- One hand clamp starts the seal of a vacuum oven's door. This link pivots on the chamber's flange, swings into a slot in the door's rim and carries the hand nut.
- Datum: the pivot, an upright 6 mm pin, 9 mm behind the door's inner face.
- Flange: the pin crosses a slot 11.5 mm high, whose root is 7.5 mm from the pin's centre.
- Door: 20 mm thick, with a slot 12 mm wide.
- Nut: brass, M10 x 1.5 over its first 20 mm, then bored 10.5 mm; 38 mm long in all. Clamped, its seat is 31 mm from the pivot. It backs off at least three turns before the link swings out, and must keep its full thread.
- Motion: 83° sideways.
- Load: 100 N on each of two knobs at 35 mm radius gives 7 Nm, a pull of about 3.5 kN.
- The flange reaches about 110 °C. Wiped with alcohol when cold.
- Quantity: 200 a year.

This is an eye bolt, turned from 304 bar in one piece. Stainless needs no plating that the nut would wear off, and it runs on brass without galling.

The pull of 7 / (0.2 x 0.010) = 3.5 kN puts 60 MPa on the M10 thread's 58 mm², well below yield. The 10 mm shank leaves 1 mm each side in the door's slot.

The eye is a 14 mm ball with flats milled 11 mm apart. The flats have 0.25 mm each side in the flange, which keeps the bolt at the height of the door's slot, and the round shape clears the slot's root by 0.5 mm at every angle. Its 6.2 mm cross hole turns freely on the pin.

The bolt reaches 67 mm from the pivot. That ends 2 mm inside the clamped nut, so no thread sticks out at the user. The nut can back off almost 15 mm, nearly ten turns, before it loses any thread. The thread starts at 25 mm, 6 mm short of the nut's clamped seat, so the nut cannot run out of thread before the door is tight.

CAD program (build123d, mm):

```python
"""Swing bolt, clamped: the origin is the pivot, z points to the user and y is up, along the pin."""

from build123d import *

M10 = (10, 1.5)
RELIEF = 2
EYE_D = 14
EYE_W = 11
EYE_HOLE = 6.2
BOLT_L = 67


def rod(d, z0, z1, mode=Mode.ADD):
    with Locations((0, 0, (z0 + z1) / 2)):
        Cylinder(d / 2, abs(z1 - z0), mode=mode)


def bore(d, z0, z1):
    rod(d, z0, z1, Mode.SUBTRACT)


def taper(d0, d1, z0, z1):
    with Locations(Location((0, 0, (z0 + z1) / 2), (180 * (z1 < z0), 0, 0))):
        Cone(d0 / 2, d1 / 2, abs(z1 - z0))


def root(thread):
    return round(thread[0] - 1.5 * thread[1], 1)


def threaded(thread, shoulder, tip, relief=RELIEF):
    """A male thread with a relief at its shoulder and a chamfer at its tip."""
    way, lead = (1 if tip > shoulder else -1), (thread[0] - root(thread)) / 2
    rod(root(thread), shoulder, tip - way * lead)
    rod(thread[0], shoulder + way * relief, tip - way * lead)
    taper(thread[0], root(thread), tip - way * lead, tip)


with BuildPart() as bolt:
    Sphere(EYE_D / 2)
    Box(EYE_D + 1, EYE_W, EYE_D + 1, mode=Mode.INTERSECT)
    threaded(M10, 0, BOLT_L, relief=0)
    with Locations(Plane.XZ):
        bore(EYE_HOLE, -EYE_W, EYE_W)

result = bolt.part
```
